Two of these per drone, 300 a year, join the front of the wing to the body above it.

Datum: spar axis in the chord plane, at the block's own middle; y aft, z up.
- It sits inside the wing, between the nose (y −75) and the spar's front face (y −10). Chord 250 mm, four-digit aerofoil, 14% thick, 2% cambered, skins 1 mm.
- An M6 bolt comes from above at y −36. The body's seat is 20 mm across, at z 20.8 there. Its normal leans 3.5° toward the leading edge. The upper skin has an 18 mm hole.
- At 4 g the wing presses up against that seat with about 290 N at each front bolt.
- Foam is poured into the wing on the outboard side and must not get past.
- The bolt is tightened once, from above, with no access to a nut.

The block has two jobs: carry the bolt and dam the foam. Both call for a rib that fills the aerofoil from nose to spar, so it has a closed 3 mm web with flanges 20 mm wide, bonded to both skins.

A boss 16 mm across rises through the upper skin to the body's seat. It is tilted by 3.5°, so its face lies flat there and the skin isn't clamped. With a 7 mm hole the boss has 163 mm² left, and 290 N gives 1.8 MPa.

Below, the boss runs on down to the lower flange, so that the load spreads over the wing's whole depth.

No nut can be reached, so a heat-set M6 insert, 10 mm long, takes the bolt. The hole goes 3 mm deeper for its tip.

The curved flanges and the tilted boss would take several set-ups to mill. Sintered PA12 gives them directly, and is ample for these stresses.

The part in CadQuery (millimetres):

```python
"""Front bolt block."""

import math
import cadquery as cq

BOND = 0.1  # glue line
BAY_FLOOR = (42, 44)
NOSE, CHORD, THICKNESS, CAMBER, WALL = -75, 250, 0.14, 0.02, 1
WING_Z = 17.5
INCIDENCE = 3.5
SPAR_BOX = (20, 33)
BOLT_Y = -36
BOSS_D = 16
BLOCK_HALF = 10
BOLT_CLEAR = 6.6

WING_SEAT = BAY_FLOOR[0] - 1.5  # the wing's bosses end here
LINING = WALL + BOND
SPAR_FACE = SPAR_BOX[0] / 2 + BOND
NOSE_RIB_YS = (-100, -SPAR_FACE)


def foil_point(s, inset=0):
    """y and z of a four-digit aerofoil; s runs from -1 at the trailing edge below, round the nose, to 1 above."""

    def skin(s):
        t = s * s
        half = 5 * THICKNESS * CHORD * (0.2969 * abs(s) - 0.126 * t - 0.3516 * t**2 + 0.2843 * t**3 - 0.1036 * t**4) + WALL * t
        return complex(NOSE + CHORD * t, 6.75 * CAMBER * CHORD * t * (1 - t) ** 2 + math.copysign(half, s))

    along = skin(s + 1e-6) - skin(s - 1e-6)
    point = skin(s) - inset * 1j * along / abs(along)
    return point.real, point.imag


def foil_z(y, side, inset=0):
    low, high = 0, 1
    for _ in range(30):
        at = foil_point(side * (low + high) / 2, inset)
        low, high = ((low + high) / 2, high) if at[0] < y else (low, (low + high) / 2)
    return at[1]


def foil_body(half_width, inset, steps=20):
    points = [foil_point(0.95 * k / steps, inset) for k in range(-steps, steps + 1)]
    return (
        cq.Workplane("YZ", origin=(-half_width, 0, 0))
        .spline(points, parameters=[float(k) for k in range(len(points))])
        .close()
        .extrude(2 * half_width)
    )


# the bolt is upright in the body, so it leans in the wing's frame
tilt = math.radians(INCIDENCE)
seat_y = BOLT_Y * math.cos(tilt) + foil_z(BOLT_Y, 1) * math.sin(tilt)
seat_z = WING_SEAT - WING_Z


def peg(d, z0, z1):
    """A cylinder on the bolt's axis, with z from the seat."""
    return (
        cq.Workplane("XY", origin=(0, seat_y, seat_z + z0))
        .circle(d / 2)
        .extrude(z1 - z0)
        .rotate((0, 0, 0), (1, 0, 0), INCIDENCE)
    )


# A rib with flanges whose boss stands up through the skin, against the body's seat
length = NOSE_RIB_YS[1] - NOSE_RIB_YS[0]
middle = sum(NOSE_RIB_YS) / 2
room = cq.Workplane("XY").center(0, middle).box(40, length, 80)
pockets = foil_body(11, LINING + 1.6).intersect(
    cq.Workplane("XY").pushPoints([(-6.25, middle), (6.25, middle)]).box(9.5, length - 6, 80)
)

result = (
    foil_body(BLOCK_HALF, LINING)
    .cut(pockets)
    .intersect(room)
    .union(peg(BOSS_D, -20, 0))
    .union(peg(BOSS_D, -50, -19).intersect(foil_body(12, LINING + 1)))
    .cut(peg(7, -10, 1))
    .cut(peg(BOLT_CLEAR, -13, 1))
)
```
